Presses the stem packing of a vacuum valve and holds the stem's upper bush. Heights are from the valve's centre.

- Neck: M17 × 1 internal thread from 31.5 to 35 mm, its top face at 35 mm. Below the thread, a shoulder at 30 mm surrounds a 15 mm packing box.
- Packing: its top is at 28.9 mm when new. The nut must follow it down by 0.7 mm as it wears.
- Stem: 11.95 mm, turning, and must touch no metal.
- Bush: 15.45 mm outside, 2.5 mm high, top at 40.3 mm, just under a lever at 40.5 mm. It takes 930 N sideways.
- Turned with a spanner, to 3 N·m.
- Room air, 100 °C at bake-out.
- One for each of 3,000 valves a year.

I turn it from 18 mm hexagon bar, so the spanner flats come with the stock. 304 is enough, as the seal keeps process gas below.

From the bottom up, a 14.9 mm nose, 1.8 mm long, enters the packing box. The M17 thread starts at 30.7 mm, 0.7 mm above the neck's shoulder, and that gap is the take-up. When it is used up the thread lands, and the packing is due for renewal. The hexagon starts at 36.5 mm, 1.5 mm above the neck, so it never lands first. A 1.5 mm relief under it lets the thread run out.

The hexagon is only 3 mm high, which keeps its top 1 mm below the lever. A 15.5 mm counterbore, 1.7 mm deep, holds the bush and leaves its top standing proud, so the lever rests on plastic. The 12.2 mm bore clears the stem, so only the bush guides it.

The part in FreeCAD (millimetres):

```python
"""Gland nut."""

import math

import FreeCAD as App
import Part
from FreeCAD import Vector

EDGE, PLAY = 0.5, 0.05
BUSH_D, BUSH_H, END_PLAY = 15.5, 2.5, 0.2  # two bushes guide the stem; its collar bears on the lower, the lever on the upper
STEM_BORE = 12.2
BOX_D = 15
BOX_Z = 26.5
PACKING_H = 1.2
GLAND_D = 17
GLAND_AF = 18
GLAND_HEX_Z = 36.5
GLAND_TOP = 39.5
GLAND_Z, NOSE_D, NOSE_L = BOX_Z + 2 * PACKING_H, BOX_D - 2 * PLAY, 1.8  # after all 0.7 of take-up the stem still clears the ball
RELIEF_D = 15.6
RELIEF_W = 1.5
LEVER_Z = 40.5
TOP_BUSH_Z = LEVER_Z - END_PLAY - BUSH_H


def circles(shape, diameter):
    return [e for e in shape.Edges
            if isinstance(e.Curve, Part.Circle) and abs(2 * e.Curve.Radius - diameter) < 0.01]


def hexagon(flats, height):
    """A nut or head, its corners chamfered on both sides."""
    corner = flats / math.sqrt(3)
    drop = (corner - flats / 2) * math.tan(math.radians(30))
    points = [Vector(corner * math.cos(math.radians(60 * i)), corner * math.sin(math.radians(60 * i)), 0)
              for i in range(6)]
    prism = Part.Face(Part.makePolygon(points + points[:1])).extrude(Vector(0, 0, height))
    # the profile stands over the middle of a flat, so the seam stays off the chamfered corners
    profile = [Vector(0, r, z) for r, z in (
        (0, 0), (flats / 2, 0), (corner, drop), (corner + 1, height / 2), (corner, height - drop),
        (flats / 2, height), (0, height))]
    turned = Part.Face(Part.makePolygon(profile + profile[:1])).revolve(Vector(0, 0, 0), Vector(0, 0, 1), 360)
    return prism.common(turned)


thread_z = GLAND_Z + NOSE_L
relief_z = GLAND_HEX_Z - RELIEF_W

head = hexagon(GLAND_AF, GLAND_TOP - GLAND_HEX_Z).translated(Vector(0, 0, GLAND_HEX_Z))
nose = Part.makeCylinder(NOSE_D / 2, NOSE_L, Vector(0, 0, GLAND_Z))
thread = Part.makeCylinder(GLAND_D / 2, relief_z - thread_z, Vector(0, 0, thread_z))
relief = Part.makeCylinder(RELIEF_D / 2, RELIEF_W, Vector(0, 0, relief_z))
gland = nose.multiFuse([thread, relief, head]).removeSplitter()

bore = Part.makeCylinder(STEM_BORE / 2, GLAND_TOP - GLAND_Z + 2, Vector(0, 0, GLAND_Z - 1))
bush_seat = Part.makeCylinder(BUSH_D / 2, GLAND_TOP - TOP_BUSH_Z + 1, Vector(0, 0, TOP_BUSH_Z))
gland = gland.cut(bore).cut(bush_seat)

thread_start = min(circles(gland, GLAND_D), key=lambda e: e.CenterOfMass.z)
gland = gland.makeChamfer(EDGE, [thread_start])

result = gland
Part.show(result)
```
